Two of these frames cross like scissors under a folding chair's cloth seat. Each has a front and a rear leg, 446 mm apart on their axes, joined by a rail that carries one side of the seat.

Measured along a leg from the centre rivet: link rivet 80 up, rail axis 255 up, foot rivet 308 down. All rivets are 6 mm and run fore and aft. Neighbouring tubes are 24 outside. A plug with a 12 mm shank closes each leg's lower end.

The seat's sleeve is 352 wide and 33 across inside. It is threaded over a leg and round to the rail. At full load it pulls the rail with 2,110 N, and with someone leaning back as well, the rear leg bends with an estimated 140 N m at the centre rivet. About nine tenths of this load repeats 12,500 times, outdoors.

The frame should be light. Tools: 24 mm tube, 80 mm bend radius. Yearly need: 100,000.

The legs and rail are one U of 6061 tube with two bends, so there is no weld where the load is highest. It is bent in T4 and then aged to T6, because the bends stretch their outer side by 15% and T6 would crack at about 10%.

The rail sets the wall. Taken as simply supported over 446 mm, with the pull spread over 352, its middle sees 142 N m. A wall of 2 gives 203 MPa against a yield of 240; 1.5 would give 254. At the rear centre rivet, 140 N m gives about 200 MPa. The thicker wall also gives that rivet more to bear on, which matters over 12,500 cycles. That life still has to be tested.

Holes are 6.2, on the neutral axis of the legs' bending. Both legs are drilled in one jig, because front and rear rivets must share an axis or the scissors bind. Each leg runs 18 past its foot rivet, which leaves 3 between the rivet and the plug's shank. The 80 mm bends let the sleeve pass.

The part in FreeCAD (millimetres):

```python
"""Seat frame."""

import FreeCAD as App
import Part
from FreeCAD import Vector

TUBE_D = 24
SEAT_WALL = 2
TUBE_R = TUBE_D / 2
BEND_R = 80
DEPTH = 446  # leg to leg, between their axes
LEG_PIVOT = 308
LEG_LINK = 80
LEG_RAIL = 255
LEG_TIP = LEG_PIVOT + 18
HOLE_D = 6.2
LEG_HOLES = (-LEG_PIVOT, 0, LEG_LINK)

X = Vector(1, 0, 0)
Y = Vector(0, 1, 0)
Z = Vector(0, 0, 1)

bend_x = LEG_RAIL - BEND_R
path = Part.Wire([
    Part.makeLine(Vector(-LEG_TIP, 0, 0), Vector(bend_x, 0, 0)),
    Part.makeCircle(BEND_R, Vector(bend_x, BEND_R, 0), Z, 270, 360),
    Part.makeLine(Vector(LEG_RAIL, BEND_R, 0), Vector(LEG_RAIL, DEPTH - BEND_R, 0)),
    Part.makeCircle(BEND_R, Vector(bend_x, DEPTH - BEND_R, 0), Z, 0, 90),
    Part.makeLine(Vector(bend_x, DEPTH, 0), Vector(-LEG_TIP, DEPTH, 0)),
])


def sweep_circle(radius):
    profile = Part.Wire([Part.makeCircle(radius, Vector(-LEG_TIP, 0, 0), X)])
    return path.makePipeShell([profile], True, False)


frame = sweep_circle(TUBE_R).cut(sweep_circle(TUBE_R - SEAT_WALL))

# each hole runs through both legs
holes = [
    Part.makeCylinder(HOLE_D / 2, DEPTH + 2 * TUBE_D, Vector(x, -TUBE_D, 0), Y)
    for x in LEG_HOLES
]

result = frame.cut(holes)
Part.show(result)
```
